Limit switches along a stage have to notice the carriage, and this part passes through them. Take y from the mid-plane and z from the machine bed. It hangs from the flat underside of the saddle's wing at z 31.5, which ends at y -56 and has two M3 threads at y -48.5, 20 mm apart along the travel. The switches look for a thin steel edge between y -54 and -56 at z 21. Their carrier reaches out to y -49.5 and up to z 23.75, and must not be touched. Someone may knock the sensing end inwards with 100 N at z 21, and it must not stay bent. The hall is dry. One per stage, 3,000 a year.

An angle from one piece of sheet does this: laser cut, bent once, tumbled and blackened. Steel suits both slotted optical and proximity switches.

The knock sets the section. At z 21 the 100 N acts 9.75 mm below the middle of the foot and gives 975 N mm. A blade 14 mm wide and 1.5 mm thick has 5.25 mm³, so it sees 186 MPa, about half the yield of S355.

The blade's outer face is at y -55.5, just inside the wing's edge, and its inner face stays 4.5 mm from the switch carrier. It reaches down to z 19.5, 1.5 mm past the sensing line. The foot is 28 mm long, so the two screws sit on either side of the blade. The blade's lower corners are rounded to 1.5 mm.

The model, in CadQuery:

```python
"""Flag. Its foot lies under the saddle's -y wing, and its blade passes through the user's switches."""

import math

import cadquery as cq

CLEARANCE = {2.5: 2.9, 3: 3.4, 4: 4.5, 5: 5.5, 6: 6.6}
SADDLE_Z = 31.5
FLAG_T, FLAG_R, FLAG_W, FLAG_Y, FLAG_Z = 1.5, 1.5, 14, 55.5, 19.5
FLAG_PITCH = 20
FLAG_HOLE_Y = 48.5
FLAG_FOOT_L = 28

knee = FLAG_Y - FLAG_T - FLAG_R
bend_z = SADDLE_Z - FLAG_T - FLAG_R
outer = (FLAG_R + FLAG_T) * math.sqrt(0.5)
inner = FLAG_R * math.sqrt(0.5)

blade = (
    cq.Workplane("YZ")
    .moveTo(-FLAG_Y, FLAG_Z)
    .lineTo(-FLAG_Y, bend_z)
    .threePointArc((-knee - outer, bend_z + outer), (-knee, SADDLE_Z))
    .lineTo(-knee, SADDLE_Z - FLAG_T)
    .threePointArc((-knee - inner, bend_z + inner), (FLAG_T - FLAG_Y, bend_z))
    .lineTo(FLAG_T - FLAG_Y, FLAG_Z)
    .close()
    .extrude(FLAG_W / 2, both=True)
    .faces("<Z")
    .edges("|Y")
    .fillet(FLAG_R)
)

foot = (
    cq.Workplane("XY", origin=(0, -FLAG_HOLE_Y, SADDLE_Z))
    .rect(FLAG_FOOT_L, 2 * (knee - FLAG_HOLE_Y))
    .extrude(-FLAG_T)
    .edges("|Z")
    .fillet(FLAG_R)
    .pushPoints([(-FLAG_PITCH / 2, 0), (FLAG_PITCH / 2, 0)])
    .hole(CLEARANCE[3])
)

result = blade.union(foot)
```
